This sheet closes the front end of a mobile robot's base on three sides. Datum: x forward from the rear wall of that end, y from the centre line, z from the floor.

It stands on the floor plate, top at z 33, and follows its outline: 620 wide, front edge at x 335, front corners 40 radius. A deck sheet with the same outline lies on it at z 288. The frame's flanks are at y ±308.5 and end at x 45, with M8 threads at x 16, z 84. In front, M8 threads lie in two lugs at y ±202, z 67, whose faces are at x 333.5.

On the front face a tinted lamp window of 200 × 66 is centred at y 150, z 225; it needs an 8 mm border to sit on. A 66 mm speaker sits behind y −166, z 221, on four M4 studs that are welded to the sheet's back, 29 mm from the speaker's centre in both y and z. The neighbouring sheets end at x = −0.5.

People kick and shove it with up to 300 N. 200 a year, visible, indoors.

The outline leaves exactly 1.5 mm between the frame's flanks and the floor plate's edge, so the skirt is 1.5 mm DC01 and lies flat on the frame at its two rear ends. Between these and the front lugs nothing backs it, so a hard kick may dent it. One strip, 255 high, is laser-cut with all its openings and rolled round both corners at 40 radius. That avoids joints on the visible front. The deck is welded to its top edge and stiffens it before both are powder coated.

It begins at x = 0.5, so a seam of 1 mm remains to the neighbouring sheets. Four holes of 9 take the M8 screws.

The window's opening is 184 × 50, which leaves the 8 mm border. For the speaker there are 37 holes of 3 mm in three rings round a centre hole. They pass sound and keep fingers and larger objects off the cone.

The model, in build123d:

```python
"""Front skirt. x and y are the brief's; z = 0 is the sheet's lower edge, 33 above the floor."""

from build123d import *

HALF_LENGTH, HALF_WIDTH, CORNER_R = 535, 310, 40
GROUND_CLEARANCE, DECK_Z = 25, 290
WELL_X = 20
WELL_HALF = 220
SKIN, DECK_SKIN, SEAM = 1.5, 2, 0.5
SIDE_SCREW_Z, SIDE_SCREW_OFFSET, END_SCREW_Z = 84, 16, 67
FRONT_SCREW_Y = 202
FRONT_LENGTH = HALF_LENGTH + WELL_X - WELL_HALF
FLOOR_T = 8
FLOOR_Z = GROUND_CLEARANCE + FLOOR_T
DECK_PLATE_TOP = DECK_Z - DECK_SKIN
WINDOW_LAND = 8
FRONT_WINDOW_Y, FRONT_WINDOW_Z, FRONT_WINDOW = 150, 225, (200, 66)
SPEAKER_Y = -166
SPEAKER_Z = 221
SPEAKER_RINGS = 3
SPEAKER_STEP = 8.5
SPEAKER_HOLE = 3
CLEAR = {3: 3.4, 4: 4.5, 5: 5.5, 6: 6.6, 8: 9, 10: 11}
PX = (1, 0, 0)
PY = (0, 1, 0)
HIGH = (Align.CENTER, Align.CENTER, Align.MAX)
SIDES = (-1, 1)


def seat(point, way, x_dir=None):
    """A place whose z points along way."""
    return Plane(origin=point, x_dir=x_dir, z_dir=way).location


def upright(base, x=0):
    """A sketch plane across x for a piece that stands at the height base: heights on it count from the floor."""
    return Plane(origin=(x, 0, -base), x_dir=PY, z_dir=PX)


def drill(places, d, depth):
    with Locations(*places):
        Cylinder(d / 2, depth, align=HIGH, mode=Mode.SUBTRACT)


def round_ended(start, end, half, radius):
    """A plan that is square at start and has round corners at end."""
    with BuildSketch() as plan:
        with Locations(((start + end) / 2, 0)):
            Rectangle(end - start, 2 * half)
        fillet(plan.vertices().group_by(Axis.X)[-1], radius)
    return plan.sketch


def wrap(start, end, half, radius, thick):
    """The plan of a sheet that is rolled round two corners."""
    return round_ended(start, end, half, radius) - round_ended(start - 1, end - thick, half - thick, radius - thick)


def skirt(length, top, screw_y):
    with BuildPart() as sheet:
        extrude(wrap(SEAM, length, HALF_WIDTH, CORNER_R, SKIN), top - FLOOR_Z)
        drill([seat((SIDE_SCREW_OFFSET, s * HALF_WIDTH, SIDE_SCREW_Z - FLOOR_Z), (0, s, 0)) for s in SIDES], CLEAR[8], SKIN)
        drill([seat((length, s * screw_y, END_SCREW_Z - FLOOR_Z), PX) for s in SIDES], CLEAR[8], SKIN)
    return sheet.part


with BuildPart() as sheet:
    add(skirt(FRONT_LENGTH, DECK_PLATE_TOP, FRONT_SCREW_Y))
    with BuildSketch(upright(FLOOR_Z, FRONT_LENGTH)):
        with Locations((FRONT_WINDOW_Y, FRONT_WINDOW_Z)):
            RectangleRounded(*(v - 2 * WINDOW_LAND for v in FRONT_WINDOW), 4)
        with Locations((SPEAKER_Y, SPEAKER_Z)):
            Circle(SPEAKER_HOLE / 2)
            for ring in range(1, SPEAKER_RINGS + 1):
                with PolarLocations(ring * SPEAKER_STEP, 6 * ring):
                    Circle(SPEAKER_HOLE / 2)
    extrude(amount=-SKIN, mode=Mode.SUBTRACT)

result = sheet.part
```
